- As a tool changer's arm arrives at the magazine, this part pushes a catch there.
- It stands square on a 40 mm round shaft. The shaft has an M12 thread, and round it a flat seat, 25 mm across and 16 mm from the shaft's axis. The thread ends 20 mm below the seat.
- The catch is met 86 mm from the shaft's axis, and may lie up to 15 mm off the part's centre.
- Light pushes, several hundred a day, in oil mist.
- 150 a year; a worn one should be replaceable without taking the shaft out.

The catch may lie off centre in any direction, so the contact face is round and the part needs no set angle. That makes it a plain turned piece with its own stud, in free-cutting steel, blackened.

The head is 44 mm across. A 5 mm bevel leads the catch on, and leaves a flat face 34 mm wide, enough for 15 mm of offset.

The head can't sit on the seat, because the shaft's round flanks stand 4 mm above it. A 24 mm collar, 8 mm high, goes down into the seat and holds the head 4 mm clear of the shaft.

The M12 stud reaches 17 mm in. An undercut below the collar lets it seat flat. There are no spanner flats, so the round head itself is gripped for tightening.

The model, in FreeCAD:

```python
"""Catch pusher."""

import FreeCAD as App
import Part
from FreeCAD import Vector

FLAT = 16
PUSHER_D = 44
PUSHER_END = 86
EDGE = 1

# (radius, z) along the outside, closed along the axis
profile = [
    (0, FLAT - 17),
    (9.6 / 2, FLAT - 17),
    (12 / 2, FLAT - 15.8),
    (12 / 2, FLAT - 3.5),
    (9.4 / 2, FLAT - 3.5),
    (9.4 / 2, FLAT),
    (24 / 2, FLAT),
    (24 / 2, 24),
    (PUSHER_D / 2 - EDGE, 24),
    (PUSHER_D / 2, 24 + EDGE),
    (PUSHER_D / 2, PUSHER_END - 5),
    ((PUSHER_D - 10) / 2, PUSHER_END),
    (0, PUSHER_END),
]

points = [Vector(r, 0, z) for r, z in profile]
section = Part.Face(Part.makePolygon(points + points[:1]))

result = section.revolve(Vector(0, 0, 0), Vector(0, 0, 1), 360)
Part.show(result)
```
